- Carries the car's sill on top of a scissor jack; 8.8 kN, sometimes on one side only, and 1.5 times that in overload.
- Datum: the plane of its two pins, 16 mm either side of centre. Each pin is 10 mm thick, 8.5 mm at one end.
- The two arms between its walls are 34.8 mm wide. Their toothed ends sweep 20.2 mm round the pins.
- The sill is flat, with a seam up to 22 mm deep and 5 mm thick, parallel to the pins. The driver finds it by feel.
- With the jack closed, two 10 mm pins of the foot lie 35.7 mm below the datum, at the same spacing. The saddle should come to rest on them.
- Room: 45.4 mm across the walls; 53 mm above the datum.
- Wet, gritty surroundings; 200,000 a year.

The sill needs two firm lands with a gap for the seam, and the arms need a bracket that straddles them. An inverted U of 4 mm S355 does both. It is 43.4 mm wide outside and leaves the arms 0.3 mm each side.

The slot is 10 mm wide and 26 mm deep, so a 22 mm seam hangs free and stays above the arms' tooth tips. Its mouth opens to 18 mm to guide the seam in. The top is 40 mm above the pins, which leaves about 14 mm of steel between slot and pin holes. The lands run from 9 to 28 mm either side of centre and see about 10 MPa, or 20 MPa when one carries everything.

The walls reach 30.7 mm down, just far enough to land on the foot's pins. The closed jack rests there and can be wound tight.

The U is formed first; the slot is trimmed and the pin holes are pierced afterwards, so that they line up.

The part in CadQuery (millimetres):

```python
"""Saddle. z = 0 is the height of its pins."""

from math import acos, degrees, radians, sin, tan
import cadquery as cq

SHEET = 2.5
PLAY = 0.3
ARM, SPAN = 160, 350  # pin to trunnion; trunnion to trunnion when closed
PIN_X, PIN_Z = 16, 26
CLOSED = degrees(acos((SPAN / 2 - PIN_X) / ARM))
SCREW_Z = PIN_Z + ARM * sin(radians(CLOSED))
TOP_PIN_Z = 2 * SCREW_Z - PIN_Z
BASE_X = 72.5
BLOCK_Y = 14.6
UPPER_Y = BLOCK_Y + PLAY + SHEET
PIN_D, TAIL_D, RIVET_PLAY = 10, 8.5, 0.1
SADDLE_T, SADDLE_BEND_R, SADDLE_UP, SADDLE_R = 4, 6, 40, 6
LAND_X, SADDLE_X, FOOT_X = 28, 32, 22  # half its length at the top, at the pins and at the foot
SADDLE_DOWN = TOP_PIN_Z - PIN_Z - (PIN_D + RIVET_PLAY) / 2  # wound down, its walls land on the base pins: the jack shuts tight, well short of dead centre
SEAM_W, SEAM_DEPTH, SEAM_R = 10, 26, 3  # the sill rests on the two lands, and a welded seam up to 22 deep hangs free between them, clear of the arms' teeth
MOUTH_W, MOUTH_ANGLE = 18, 30  # leads the seam in
SADDLE_Y = UPPER_Y + PLAY + SADDLE_T


def pin_holes(z):
    """Holes for two shoulder rivets: the shanks' in the -y wall, the tails' in the +y wall."""
    points = [(-PIN_X, z), (PIN_X, z)]
    shanks = cq.Workplane("XZ").pushPoints(points).circle((PIN_D + RIVET_PLAY) / 2).extrude(BASE_X)
    tails = cq.Workplane("XZ").pushPoints(points).circle((TAIL_D + RIVET_PLAY) / 2).extrude(-BASE_X)
    return shanks.union(tails)


holes, floor, throat = pin_holes(0), SADDLE_UP - SEAM_DEPTH, SADDLE_UP - (MOUTH_W - SEAM_W) / 2 / tan(radians(MOUTH_ANGLE))

inside = (
    cq.Workplane("XY")
    .box(2 * SADDLE_X, 2 * (SADDLE_Y - SADDLE_T), 2 * (SADDLE_UP - SADDLE_T))
    .edges("|X")
    .fillet(SADDLE_BEND_R)
)
tube = (
    cq.Workplane("XY")
    .box(2 * SADDLE_X, 2 * SADDLE_Y, 2 * SADDLE_UP)
    .edges("|X")
    .fillet(SADDLE_BEND_R + SADDLE_T)
    .cut(inside)
)

half = [
    (FOOT_X, -SADDLE_DOWN), (SADDLE_X, -PIN_D), (SADDLE_X, PIN_D), (LAND_X, SADDLE_UP), (MOUTH_W / 2, SADDLE_UP),
    (SEAM_W / 2, throat), (SEAM_W / 2, floor),
]
outline = half + [(-x, z) for x, z in reversed(half)]
wall = (
    cq.Sketch()
    .polygon(outline + outline[:1])
    .vertices(cq.selectors.BoxSelector((-SADDLE_X - 1, -SADDLE_DOWN - 1, -1), (SADDLE_X + 1, floor - 1, 1)))
    .fillet(SADDLE_R)
    .reset()
    .vertices(cq.selectors.BoxSelector((-MOUTH_W / 2 + 1, floor - 1, -1), (MOUTH_W / 2 - 1, throat + 1, 1)))
    .fillet(SEAM_R)
    .reset()
)

saddle = (
    tube
    .intersect(cq.Workplane("XZ").placeSketch(wall).extrude(SADDLE_Y, both=True))
    .cut(holes)
)

result = saddle
```
